Wires cross a robot joint through a tube that turns with the output and carries its position ring. From the outer face of the output hub, the tube is held in a 22 mm bore over the first 6 mm. It then runs through a motor shaft of 21.5 mm bore from 7 to 96.5 mm, which spins at up to 3,030 rpm. A position ring of 20 mm bore, locked on the tube by an M2 set screw, sits at 101.1 to 105.6 mm, a 20 mm ball bearing at 106.4 to 110.4 mm, and a plastic bush for a 17 mm bore goes into the far end. Five loose wires twist by a full turn either way; loads are slight, and 9,000 tubes are made a year.

Everything here competes for radius inside the 21.5 mm motor shaft. The bush sets a 17 mm bore, and with a 20.8 mm outside the wall is 1.9 mm and the running gap about 0.35 mm a side. An aluminium tube would bend three times as far across that gap, so I use C45 steel, turned, with ground seats.

The hub's end is 22.04 mm across and is pressed into its bore. A collar 1.5 mm thick and 25 mm wide stops it against the hub's face, which sets the height of the journal at the far end.

From 100 mm on, the tube steps down to a ground journal of 19.99 mm. Position ring and bearing slide on from that end, and the bearing's inner ring can float as the joint warms. The hub end's bore is rounded by 1.2 mm, as the wires bend out over it.

The model, in FreeCAD:

```python
"""Large hollow shaft. The output hub's outer face lies at z = -69, and the tube's far end points to +z."""

import FreeCAD as App
import Part
from FreeCAD import Vector

PRESS = 0.02  # a side: a ground seat in a reamed bore
BEARING_FIT = 0.005  # a side: tight on k5 journals and in N7 seats, loose where a ring floats
LEAD_IN = 0.4


class LARGE:
    # size 25 strain wave gear
    flange_face = -55
    # 85 mm frameless motor on two 6805, hollow shaft in an F6704
    bearing = (25, 37, 7)
    rear_bearing = (20, 27, 4)
    cable_bore = 17
    # heat plate, brake, encoders and board
    plate = 8


SHAFT_SEAT = 6
BOARD = 21
BOARD_T = 1.6
LOWER_POST = 8
REAR_PLATE = BOARD + BOARD_T + LOWER_POST
REAR_PLATE_T = 2
REAR_TOP = REAR_PLATE + REAR_PLATE_T
READER = (5, 1)  # across, high
READER_GAP = 0.5


def half_section(points):
    """Half section through (radius, z) points; a third number chamfers that corner, or rounds it if negative."""
    corners = [Vector(p[0], 0, p[1]) for p in points]
    edges = []
    ends = []  # where each corner begins and ends
    for i, p in enumerate(points):
        corner = corners[i]
        if len(p) == 2:
            ends.append((corner, corner))
            continue
        size = abs(p[2])
        back = (corners[i - 1] - corner).normalize() * size
        ahead = (corners[(i + 1) % len(corners)] - corner).normalize() * size
        ends.append((corner + back, corner + ahead))
    for i, (start, end) in enumerate(ends):
        if len(points[i]) == 3:
            if points[i][2] > 0:
                edges.append(Part.LineSegment(start, end).toShape())
            else:  # the corners are square
                center = start + end - corners[i]
                middle = center + (corners[i] - center).normalize() * -points[i][2]
                edges.append(Part.Arc(start, middle, end).toShape())
        edges.append(Part.LineSegment(end, ends[(i + 1) % len(ends)][0]).toShape())
    return Part.Face(Part.Wire(edges))


def turned(points):
    return half_section(points).revolve(Vector(0, 0, 0), Vector(0, 0, 1), 360)


def shaft_seat_r(s):
    return s.rear_bearing[0] / 2 + 1


def hub_end(s):
    return s.flange_face - s.bearing[2] - 1 - SHAFT_SEAT


def output_ring_foot(s):  # set on a feeler gauge over the reader, then locked by the set screw
    return s.plate + BOARD + BOARD_T + READER[1] + READER_GAP


def rear_journal_foot(s):
    return output_ring_foot(s) - 1


def shaft_top(s):
    return s.plate + REAR_TOP + 1.5


def hollow_shaft_profile(s):
    bore, journal, seat, low, high = s.cable_bore / 2, s.rear_bearing[0] / 2 - BEARING_FIT, shaft_seat_r(s) + PRESS, hub_end(s), shaft_top(s)
    return [(bore, low - 1.5, -1.2), (seat + 1.5 - PRESS, low - 1.5, 0.3), (seat + 1.5 - PRESS, low), (seat, low), (seat, low + SHAFT_SEAT, LEAD_IN), (journal + 0.4, low + SHAFT_SEAT),
            (journal + 0.4, rear_journal_foot(s)), (journal, rear_journal_foot(s)), (journal, high, 0.3), (bore, high, 0.3)]


s = LARGE
points = hollow_shaft_profile(s)

result = turned(points)
Part.show(result)
```
